Plastic pellets, 3 to 5 mm in size, slide from a hopper into an extruder that a robot swings about. This part connects the two.

Datum: the floor of a round seat, 35 mm across, in the extruder's steel feed housing. The seat's axis rises at 49° from level. Beyond its floor a 26 mm hole leads on to the screw. Because the housing is round, its wall reaches up to 37 mm along the part on one side and not at all on the other.

The hopper's neck has a 34.9 mm bore and needs 25 mm to sit on, with at least 20 mm free below it so that a clip and screwdriver get in. Filled, the hopper weighs about 3.5 kg, centred some 290 mm from the datum, and is shaken at up to 2 g. Warm, not hot. 400 a year.

Pellets need a smooth, straight way, and the hopper needs a firm stub. A piece of steel tube does both and welds to the housing.

The outside is 35 mm, to suit seat and neck. With a 3 mm wall the bore is 29 mm, about six of the largest pellets, so they don't bridge easily. Where it meets the 26 mm hole a ledge of 1.5 mm remains, narrower than any pellet.

Length adds up from the datum: 37 mm beside the housing's wall, 26 mm free for the clip, 25 mm under the neck, so 88 mm.

The shaken hopper bends the tube with about 3.5 × 9.81 × 2 × 0.29 = 20 Nm. The section modulus is 2.2 cm³, so the stress is 9 MPa. The wall is chosen for welding, not for strength.

Both ends are sawn square; the seat's floor locates the lower one. The pipe is painted.

CAD program (build123d, mm):

```python
"""Inlet pipe."""

import math
from build123d import *

def outline(points, plane=Plane.XY):
    """A face through corners (u, v) or (u, v, radius)."""
    ends = []
    for before, here, after in zip(points[-1:] + points[:-1], points, points[1:] + points[:1]):
        p, r = Vector(here[:2]), here[2] if len(here) > 2 else 0
        a, b = (Vector(before[:2]) - p).normalized(), (Vector(after[:2]) - p).normalized()
        half = math.radians(a.get_angle(b)) / 2
        ends.append((p + a * r / math.tan(half), p + (a + b).normalized() * (r / math.sin(half) - r), p + b * r / math.tan(half)) if r else (p,))
    edges = []
    for here, after in zip(ends, ends[1:] + ends[:1]):
        if len(here) > 1:
            edges.append(Edge.make_three_point_arc(*here))
        if (after[0] - here[-1]).length > 1e-6:
            edges.append(Edge.make_line(here[-1], after[0]))
    return plane * Face(Wire(edges))


def spun(points, place=Location(), mode=Mode.ADD):
    """A profile of (radius, height[, corner radius]) revolved about the place's z."""
    revolve(outline(points, Plane(place * Rot(90, 0, 0))), Axis(place.position, Plane(place).z_dir), mode=mode)


def rod(d, z0, z1, place=Location(), mode=Mode.ADD, bore=0):
    spun([(bore / 2, z0), (d / 2, z0), (d / 2, z1), (bore / 2, z1)], place, mode)


INLET_D = 35
INLET_L = 88
PIPE_WALL = 3
bore = INLET_D - 2 * PIPE_WALL
outside = INLET_D
width = INLET_L

with BuildPart() as part:
    rod(outside, 0, width, bore=bore)

result = part.part
```
